When the key of a tailgate latch is turned, this part carries the push from the lock's cam to the pawl. It turns 15 degrees on a 15 mm pivot body, in a 2.1 mm gap between the pawl's seat and a plastic sleeve. With the pivot's axis as origin and y along the pawl's tail, the tail is 5 mm thick, ends at y = 30.5, and must be pushed towards +x on its side at x = -6.5. The cam's fingertip arrives from the -x side, at x = 16, y = 39 and 13.5 mm behind the pawl's rear face, then slides towards pivot and pawl, pushing with up to 130 N. The place is damp and greased, and 300,000 are needed a year.

The gap settles the thickness: 2 mm strip, in S355, made in a progressive die and zinc plated. The two contacts lie on opposite sides of the flat arm, so it gets two bends of 2 mm inside radius, one each way.

The paddle for the cam hangs 13 mm below the arm and is 10 mm wide at its root. The cam first meets it about 12.4 mm from the middle of the arm, so 130 N makes 1.6 N m, and 1.6 N m over a 10 x 2 mm section is 240 MPa against a yield of 355. Its lower corner is cut at a slant.

The other bend is a small tab that stands up beside the pawl's tail, 0.05 mm off it, and overlaps 4.1 mm of the tail's thickness. It pushes with its edge, so its full 5 mm width resists the load. The hub has a 15.2 mm bore with 3.6 mm of metal round it.

CAD program (CadQuery, mm):

```python
"""Release lever."""

import cadquery as cq

BUSH_D = 15
PAWL_TAIL = 13
TAB_X, TAB_Y, TAB_H = (-PAWL_TAIL / 2 - 5, -PAWL_TAIL / 2 - 0.05), 25.5, 2.2
LEVER_T, LEVER_HUB, PADDLE_X, PADDLE_Y = 2, 11.2, 16, (34, 44)
PADDLE = ((PADDLE_Y[0], 0), (PADDLE_Y[0], 11), (39.5, 11), (PADDLE_Y[1], 4.5), (PADDLE_Y[1], 0))  # y, reach past the bend
PADDLE_R = 2


def lever_arm():
    """The lever's flat arm, up to where its paddle and its tab are bent."""
    root, (y0, y1), (x0, x1) = PADDLE_X - LEVER_T, PADDLE_Y, TAB_X
    # x, y, radius
    corners = ((6, 0, 0), (6, 20, 4), (root - 2, 28, 3), (root - 2, y0, 1), (root, y0, 0), (root, y1, 0), (4, y1, 4), (1, 35, 10),
               (x1 + 3, TAB_Y + 3.5, 4), (x1 + 3, TAB_Y - LEVER_T, 1), (x1, TAB_Y - LEVER_T, 1), (x1, TAB_Y, 0), (x0, TAB_Y, 0),
               (x0, TAB_Y - 6, 3), (-6, TAB_Y - 7, 2), (-6, 0, 0))
    arm = cq.Workplane("XY").polyline([(x, y) for x, y, r in corners]).close().extrude(LEVER_T)
    for x, y, r in corners:
        if r:
            arm = arm.edges("|Z").edges(cq.selectors.NearestToPointSelector((x, y, LEVER_T / 2))).fillet(r)
    return (
        arm.union(cq.Workplane("XY").circle(LEVER_HUB).extrude(LEVER_T))
        .edges("|Z")
        .edges(cq.selectors.BoxSelector((-7, 1, 0), (7, LEVER_HUB, LEVER_T)))
        .fillet(4)
        .faces(">Z")
        .workplane(origin=(0, 0, 0))
        .hole(BUSH_D + 0.2)
    )


# Lies behind the pawl. The cam pushes its paddle, and its tab pushes the pawl's tail
root, t = PADDLE_X - LEVER_T, LEVER_T
paddle_bend = (
    cq.Workplane("YZ", origin=(root, 0, 0))
    .moveTo(PADDLE_Y[0], 0)
    .rect(PADDLE_Y[1] - PADDLE_Y[0], t, centered=False)
    .revolve(90, (0, -t), (1, -t))
)
paddle = (
    cq.Workplane("YZ", origin=(PADDLE_X, 0, 0))
    .polyline([(y, -t - reach) for y, reach in PADDLE])
    .close()
    .extrude(t)
    .edges("|X")
    .filter(lambda e: e.Center().z < -t - 1)
    .fillet(PADDLE_R)
)
tab_bend = (
    cq.Workplane("XZ", origin=(0, TAB_Y, 0))
    .moveTo(TAB_X[0], 0)
    .rect(TAB_X[1] - TAB_X[0], t, centered=False)
    .revolve(90, (0, 2 * t), (1, 2 * t))
)
tab = cq.Workplane("XY", origin=(TAB_X[0], TAB_Y + t, 2 * t)).box(TAB_X[1] - TAB_X[0], t, TAB_H, centered=False)

result = lever_arm().union(paddle_bend).union(paddle).union(tab_bend).union(tab)
```
